For a servo motor's rotor core: 120 sheets make 60 mm, so 6 million a year.
- Shaft seat 20.03 js6, with a keyway 3 mm wide at 90°, its floor 8.8 mm from the axis.
- Eight arc magnets round the core: inner radius 14.3 mm, outer radius 17 mm, 33.5° each, centred at 0°, 45°, 90° and so on. They are bonded and bound on, and must be placed without a fixture.
- The core closes the magnets' flux.
- Speed up to 5000 rpm; peak torque 7.16 N m, both ways.
- The sheets are pressed on from one end and must be tight at every size.

The core carries flux and is needed by the million, so it is punched from 0.5 mm M400-50A in a progressive die.

The circle of 28.6 mm matches the magnets' inner radius. Between two magnets 11.5° are free, which is 2.87 mm at that radius. A rib 2.6 mm wide fills it with about 0.13 mm to spare on each side, so the ribs set the magnets' spacing. They are only 0.7 mm high, against magnets 2.7 mm thick, so that little flux leaks across through them.

The bore is 20 mm, −0.045/+0.015, always smaller than the shaft seat. A tab 2.9 mm wide reaches into the keyway and stops 0.2 mm above its floor. It lines the ribs up through the stack and backs up the press fit: at peak torque each tab would carry 7.16 N m / 9.5 mm / 120, about 6 N.

CAD program (FreeCAD, mm):

```python
"""Rotor lamination."""

import math

import FreeCAD as App
import Part
from FreeCAD import Vector

SHEET = 0.5
POLES = 8
CORE_BORE = 20
CORE_D = 28.6
KEYWAY = (3, 8.8)  # width, floor from the axis; a tab of each sheet lies in it
CORE_RIB = (2.6, 0.7)  # between the magnets: width, height


def polar(x, y, angle):
    return App.Rotation(Vector(0, 0, 1), angle).multVec(Vector(x, y, 0))


def rotor_outline():
    # Core with its ribs
    r = CORE_D / 2
    tip = r + CORE_RIB[1]
    w = CORE_RIB[0] / 2
    root = math.sqrt(r**2 - w**2)
    pitch = 360 / POLES
    edges = []
    for i in range(POLES):
        angle = (i + 0.5) * pitch
        rib = [(root, -w), (tip, -w), (tip, w), (root, w)]
        points = [polar(x, y, angle) for x, y in rib]
        edges += Part.makePolygon(points).Edges
        middle = polar(r, 0, angle + pitch / 2)
        following = polar(root, -w, angle + pitch)
        edges.append(Part.Arc(points[-1], middle, following).toShape())
    outer = Part.Wire(edges)

    # Bore with the tab
    r = CORE_BORE / 2
    w = (KEYWAY[0] - 0.1) / 2
    y = math.sqrt(r**2 - w**2)
    floor = KEYWAY[1] + 0.2
    right = Vector(w, y, 0)
    left = Vector(-w, y, 0)
    tab = Part.makePolygon([right, Vector(w, floor, 0), Vector(-w, floor, 0), left])
    bore = Part.Arc(left, Vector(0, -r, 0), right).toShape()
    inner = Part.Wire(tab.Edges + [bore])

    return Part.Face(outer).cut(Part.Face(inner))


lamination = rotor_outline().extrude(Vector(0, 0, SHEET))

result = lamination
Part.show(result)
```
